- Outer skin of one leg of a welded portal that carries a robot arm 2 m above the floor.
- Datum: the portal's centreline and its top face.
- Two profiled arches, 830 mm apart, are boxed in by this part. Their outer edge runs from 415 mm out and 30 down to 700 out and 660 down, then straight down to 1,474.
- At the lower end a wheel beam stands against the outside, its face at 700 mm, from 1,324 down.
- A cross-plate inside the leg is welded to the skin where the edge changes direction.
- A top plate, 30 mm thick, lies on the arches and is welded to the skin's upper end.
- Load: up to 23 kN along the leg, either way, repeated every lift.
- Painted, outdoors. Quantity: 120 a year.

One sheet covers the whole leg, from the beam to the top plate. Two sheets would need a seam at the knee that carries the leg's force round the corner in every lift; as it is, the only weld across the knee is the cross-plate's.

It is a plain rectangle of 5 mm S235, 830 mm wide to fit between the arches and about 1,504 mm long in the flat. It is laser-cut and bent once by 24.3°, the angle whose tangent is 285 / 630. The inner radius is 7.5 mm, one and a half thicknesses.

Even if the skin took the leg's whole 23 kN alone, it would have 23,000 / (830 x 5) = 5.5 MPa, so strength asks for no thicker sheet. At the knee the force tries to pull the bend open or push it in; the cross-plate behind it takes that.

The foot runs 150 mm down beside the wheel beam, which sets the skin's two welds there that far apart: one along the beam's upper edge, one along the sheet's lower edge, each 830 mm long. The sheet has no holes, and the leg stays a closed box in section; its lower end is open.

CAD program (build123d, mm):

```python
"""Portal side. A leg's skin from the foot up, bent once at the knee.

Drawn lying on its outer face: x = 0 is the foot's lower edge, x runs up the leg, and z points into it."""

import math
from collections import namedtuple
from build123d import *

PORTAL_TOP = 2000  # floor to base
LEVELLING = 1
PORTAL_DEPTH, TOP_THICK, ARCH_THICK = 850, 30, 10
PORTAL_OUT = [(415, -TOP_THICK), (700, -660)]  # shoulder and knee, from the top
SIDE_SHEET = 5
CARRIER_TOP = 385
CARRIER_PLATE = (236, 20)
BOGIE_Z = CARRIER_TOP + 2 * CARRIER_PLATE[1] + LEVELLING
Y = Vector(0, 1, 0)
Z = Vector(0, 0, 1)
Boss = namedtuple("Boss", "x y r")
FEATURES = []  # a record of what the piece is made of, in order; it doesn't change the shape


def corners(size, at=(0, 0)):
    return [(at[0] + i * size[0] / 2, at[1] + j * size[1] / 2) for i, j in ((-1, -1), (1, -1), (1, 1), (-1, 1))]


def outline(*points):
    """A face through corners (x, y) or (x, y, radius); it wraps a Boss, and then runs anticlockwise."""
    radius = lambda c: c.r if isinstance(c, Boss) else 0
    ways = []
    for a, b in zip(points, points[1:] + points[:1]):
        angle = math.atan2(b[1] - a[1], b[0] - a[0]) + math.asin((radius(a) - radius(b)) / math.dist(a[:2], b[:2]))
        ways.append(Vector(math.cos(angle), math.sin(angle)))
    bends = []
    for c, before, after in zip(points, ways[-1:] + ways[:-1], ways):
        at = Vector(c[0], c[1])
        if isinstance(c, Boss):
            bends.append((at + before.cross(Z) * c.r, before, at + after.cross(Z) * c.r))
        else:
            back = c[2] * math.tan(math.radians(before.get_angle(after)) / 2) if len(c) > 2 else 0
            bends.append((at - before * back, before, at + after * back))
    edges = []
    for (start, way, end), following in zip(bends, bends[1:] + bends[:1]):
        if (end - start).length > 1e-6:
            edges.append(Edge.make_tangent_arc(start, way, end))
        edges.append(Edge.make_line(end, following[0]))
    face = Face(Wire(edges))
    return face if face.normal_at().Z > 0 else -face


def oblong(width, height, r=0, at=(0, 0)):
    return outline(*[(*p, r) for p in corners((width, height), at)])


def prism(face, low, high, plane=Plane.XY):
    return plane * Solid.extrude(Pos(0, 0, low) * face, Z * (high - low))


def note(kind, **sizes):
    FEATURES.append(dict(kind=kind, **sizes))


def allowance(angle, thickness):
    """Length in the flat of a bend whose inner radius is 1.5 thicknesses."""
    return math.radians(angle) * (1.5 + 0.43) * thickness


def setback(angle, thickness):
    """How much shorter each leg is in the flat than outside, to the bend line."""
    return 2.5 * thickness * math.tan(math.radians(angle / 2)) - allowance(angle, thickness) / 2


def folded(face, thickness, bends, *windows):
    """A sheet bent upward along lines x = constant, at most one on each side of the origin: bends are (x, angle)."""
    blank = face.cut(*windows).face() if windows else face
    note("plate", face=blank, thickness=thickness, bends=bends)
    strip = lambda a, b: (blank & oblong(abs(b - a), 4000, at=((a + b) / 2, 0))).faces()
    ends = [-3000, 3000]
    for x, angle in bends:
        side, half = math.copysign(1, x), allowance(angle, thickness) / 2
        ends[x > 0] = start = x - side * half
        axis = Axis((start, 0, 2.5 * thickness), -Y * side)
        for zone in strip(start, x + side * half):
            box = zone.bounding_box()
            add(Solid.revolve(Plane.YZ.offset(start) * oblong(box.size.Y, thickness, at=(box.center().Y, thickness / 2)), angle, axis))
        add([(Pos(-2 * side * half, 0, 0) * prism(leg, 0, thickness)).rotate(axis, angle) for leg in strip(x + side * half, side * 3000)])
    add([prism(middle, 0, thickness) for middle in strip(*ends)])


PORTAL_FOOT = BOGIE_Z + 100 - PORTAL_TOP
BETWEEN_ARCHES = PORTAL_DEPTH - 2 * ARCH_THICK

top, knee = PORTAL_OUT
angle = math.degrees(math.atan2(knee[0] - top[0], top[1] - knee[1]))
bend = knee[1] - PORTAL_FOOT - setback(angle, SIDE_SHEET)
length = bend + math.dist(top, knee) - setback(angle, SIDE_SHEET)
with BuildPart() as skin:
    folded(oblong(length, BETWEEN_ARCHES, 0, (length / 2, 0)), SIDE_SHEET, [(bend, angle)])

result = skin.part
```
